- Drives a robot shoulder's strain wave reducer; a Ø25 cable tube passes through it, turning separately.
- Positions from the front end, z = 0:
  - wave generator: collar of 45 mm bore, 5 long; four M3 screws on a 38.5 mm circle
  - seal lip, Ø45, at z = 27.5 to 31.5
  - front bearing, bore 45, z = 33 to 40
  - rotor, bore 43, z = 49 to 89
  - rear bearing, bore 40, z = 97 to 104
  - brake disc, bore 40 with two flats 38 apart, z = 107 to 110, free to slide
  - encoder ring, bore 37, z = 125.5 to 130.5
- The cable tube's seal (Ø32 × 4) sits in the front end and its bearing (Ø32 × 4) in the rear end.
- 3,350 rpm; 10 Nm from the motor, 5.5 Nm from the brake.
- Grease at the front, dry behind.

Strength hardly matters: 10 Nm puts about 1 MPa into this tube. The seal lip and the sliding brake disc would wear soft steel, so I turn it from 42CrMo4, harden it, and grind the seal land and both bearing seats.

The diameters step so that everything slides on from its own end. A 49 mm collar from z = 40 to 49 stops the front bearing on one side and the rotor on the other. The seal land is 44.95 mm and the bearing seat behind it 45.01, so the bearing passes the land without scoring it. The rotor's seat is 42.94 mm, which leaves a film for adhesive.

Behind the rear bearing the shaft is 39.9 mm with two flats 38 mm apart, which drive the disc and let it float. The 30 mm bore clears the cable tube by 2.5 mm all round and opens to 32 mm at each end for seal and bearing.

The model, in build123d:

```python
"""Large motor shaft."""

import math
from collections import namedtuple
from functools import cache
from build123d import *

FIT = 0.05  # play of a pilot, off the shaft
BOND = 0.06
SEAT_PLAY, SHAFT_GRIP = 0.03, 0.01  # play of the cable tube's bearing, which is bonded into an H7 bore in the shaft's rear end; grip of the shaft's own two bearings, on k5 seats
LEAD_IN = 0.5
DRILL_POINT = 118
PITCH = {2: 0.4, 2.5: 0.45, 3: 0.5, 4: 0.7, 5: 0.8, 6: 1}


class Sizes:
    """A set of named sizes."""

    def __init__(self, **sizes):
        self.__dict__.update(sizes)


MAIN = Sizes(
    name="Main", shaft_bore=30, seal=(45, 52, 4), front_bearing=(45, 58, 7), rotor_seat=43, rear_bearing=(40, 52, 7), flats=38, ring_seat=37,
    hub_screw=(3, 12), hub_circle=38.5, hub_web=6, tube=(25, 22), tube_seal=(25, 32, 4), tube_bearing=(25, 32, 4), plate=5, boss=57,
    brake=(90, 20), brake_plates=(3, 3, 3), brake_circle=82, release_circle=70, brake_watts=20, ring_at=26.5, ring=(54, 5), reader_at=49,
    board_at=33, board_d=116, board_hole=33, board_flat=55, pillar=3, pillar_circle=98, upper_pillar=15, encoder=(48, 10), encoder_circle=41,
    sink_from=36, sink_width=60, sink_span=50, pad=42, notch=16, leads_at=49, socket_at=50, motor_at=31, thermistor_at=38,
    motor_plug=(8, 21, 20), phase_pitch=6.5, phase_pin=3.5, phase_wire=3.4, power_plug=(8.2, 15.6, 22), power_pitch=7.2, power_pin=4.5, wire=3.6)
BOARD = 1.6
PILOT = 2


def joint_size(**sizes):
    """A joint's sizes, with the heights of its stack, from the output to the motor's rear."""
    j = Sizes(**sizes)
    j.neck = j.reducer - 1
    j.z_shoulder = -j.front - j.seam
    j.z_flange = j.z_shoulder + j.seam / 2
    j.z_spline = j.z_flange + j.flange
    j.z_bearing = j.z_spline + j.spline_width
    j.z_flex = j.z_bearing + j.bearing_width
    j.z_cartridge = j.z_flex + j.flex_flange
    j.z_seat = j.z_cartridge + j.cartridge_flange
    j.z_floor = j.z_seat - j.floor_drop  # of the motor's room
    j.z_stator = j.z_floor + 2 + j.end_turns
    j.z_rear = j.z_stator + j.stack + j.end_turns + 1 + PILOT
    j.z_encoder = j.z_rear + j.kit.board_at + BOARD + j.kit.upper_pillar
    return j


LARGE = joint_size(
    name="Large", kit=MAIN, r=91, front=99, seam=12, port=108, blend=12, rim=63,
    cap_top=117, cap_dome=10, cap_edge=16, cap_circle=160, cap_screws=6, cap_screw=3, cap_recess=8.5, cap_sink=6,
    throat=108, waist=137, lip=143, lip_root=3.7, pin=(8, 20), pin_depth=12, clamp_screw=(5, 25), clamp_at=78.5, clamp_seat=10, clamp_bore=9, slit=4,
    wall=5, screws=12, screw=6, dowel=(4, 12), bore=148, seat_ring=20, mount_screw=50, keep_screw=(4, 30), flange=12, flange_screw=35, cord=1.5,
    reducer=170, mount_circle=158, spline=135, spline_circle=122, spline_width=17, bearing_width=30, flex_flange=4, flex=102, ratio=160,
    cartridge=144, cartridge_flange=6, floor_drop=0, nose=61, plate_screw=4, stator=130, air_gap=84, stack=38, end_turns=8, slots=18)


def tan(a):
    return math.tan(math.radians(a))


FLIP = Rot(180, 0, 0)


def around(circle, count, start=0, z=0, flip=False):
    """Places on a bolt circle; a hole or screw there points down, or up if flipped."""
    return [Rot(0, 0, start + 360 * i / count) * Pos(circle / 2, 0, z) * (FLIP if flip else Pos()) for i in range(count)]


def half_section(*corners):
    """The half section of a turned piece, from corners (diameter, z); a third number chamfers the corner, or rounds it if negative."""
    with BuildSketch(Plane.XZ) as section:
        with BuildLine():
            Polyline(*[(c[0] / 2, c[1]) for c in corners], close=True)
        make_face()
        for d, z, size in (c for c in corners if len(c) == 3):
            corner = section.vertices().sort_by_distance((d / 2, z, 0))[0]
            chamfer(corner, size) if size > 0 else fillet(corner, -size)
    return section.sketch


def turned(*corners):
    with BuildPart() as body:
        revolve(half_section(*corners), Axis.Z)
    return body.part


Drilling = namedtuple("Drilling", "d depth tap tap_depth pitch sink counterbore ream", defaults=(0, 0, 0, 0, None, 0))


def tapped(d, engaged):
    """A blind thread for a screw that enters so far."""
    p = PITCH[d]
    return Drilling(round(d - p, 2), round(engaged + 3.5 * p + 0.2, 1), d, round(engaged + 1.5 * p + 0.1, 1), p)


@cache
def hole_shape(h):
    """What drill, tap, countersink and counterbore take away, from z = 0 down."""
    if h.tap:
        mouth = [(h.tap, 1), (h.tap, -h.tap_depth), (h.d, -h.tap_depth)]
    elif h.sink:
        mouth = [(h.sink + 2, 1), (h.d, (h.d - h.sink) / 2)]
    elif h.counterbore:
        mouth = [(h.counterbore[0], 1), (h.counterbore[0], -h.counterbore[1]), (h.d, -h.counterbore[1])]
    else:
        mouth = [(h.d, 1)]
    return turned((0, mouth[0][1]), *mouth, (h.d, -h.depth), (0, -h.depth - h.d / 2 / tan(DRILL_POINT / 2)))


def drill(holes):
    """Cuts a table of (drilling, places) from the part that is being built."""
    for hole, spots in holes:
        with Locations(spots):
            add(hole_shape(hole), mode=Mode.SUBTRACT)


SEAL_LEAD = 20


def shaft_holes(j):
    k = j.kit
    return [(tapped(k.hub_screw[0], k.hub_screw[1] - k.hub_web), around(k.hub_circle, 4, 45, flip=True))]


def shaft_steps(j):
    """From the wave generator: front bearing, collar, rotor, rear bearing, brake, encoder ring, end."""
    k, rear, collar = j.kit, j.z_rear - j.z_bearing, j.z_floor - j.z_bearing
    return collar - k.front_bearing[2], collar, j.z_stator - 1 - j.z_bearing, rear - PILOT, rear + k.plate + 1, rear + k.ring_at, rear + k.ring_at + k.ring[1]


def ground_seats(k):
    """The front bearing slides over the seal's land without scoring it."""
    return k.seal[0] - FIT, k.front_bearing[0] + SHAFT_GRIP, k.rear_bearing[0] + SHAFT_GRIP


def race(bearing):
    """Where a ball bearing's inner ring ends."""
    return bearing[0] + 0.32 * (bearing[1] - bearing[0])


@cache
def shaft_blank(j, stock=0):
    """With stock on the seal's land and the bearing seats, for the grinder. The cable tube's seal sits in its front end, and the tube's bearing in its rear end."""
    k = j.kit
    land, front, rear = (d + 2 * stock for d in ground_seats(k))
    a, b, c, d, e, f, end = shaft_steps(j)
    collar, rotor, disc, scale = round(race(k.front_bearing) - 0.2, 1), k.rotor_seat - BOND, k.rear_bearing[0] - 0.1, k.ring_seat - BOND
    (_, seal, seal_width), (_, bearing, bearing_width), lead = k.tube_seal, k.tube_bearing, 2
    return turned((seal, 0, 0.3), (k.seal[0] - 2 * lead * tan(SEAL_LEAD), 0), (land, lead), (land, a - 1), (front, a), (front, b), (collar, b), (collar, c), (rotor, c), (rotor, d, LEAD_IN),
                  (rear, d), (rear, e), (disc, flats_start(j)), (disc, f, 0.3), (scale, f), (scale, end, 0.2), (bearing + SEAT_PLAY, end, 0.2), (bearing + SEAT_PLAY, end - bearing_width),
                  (k.shaft_bore, end - bearing_width), (k.shaft_bore, seal_width), (seal, seal_width))


def flats_start(j):
    return shaft_steps(j)[4] + 1


j = LARGE

with BuildPart() as part:
    add(shaft_blank(j))
    with Locations(around(j.kit.flats, 2, 0, flats_start(j))):  # two flats drive the brake's disc
        Box(5, j.kit.flats, 30, align=(Align.MIN, Align.CENTER, Align.MIN), mode=Mode.SUBTRACT)
    drill(shaft_holes(j))

result = part.part
```
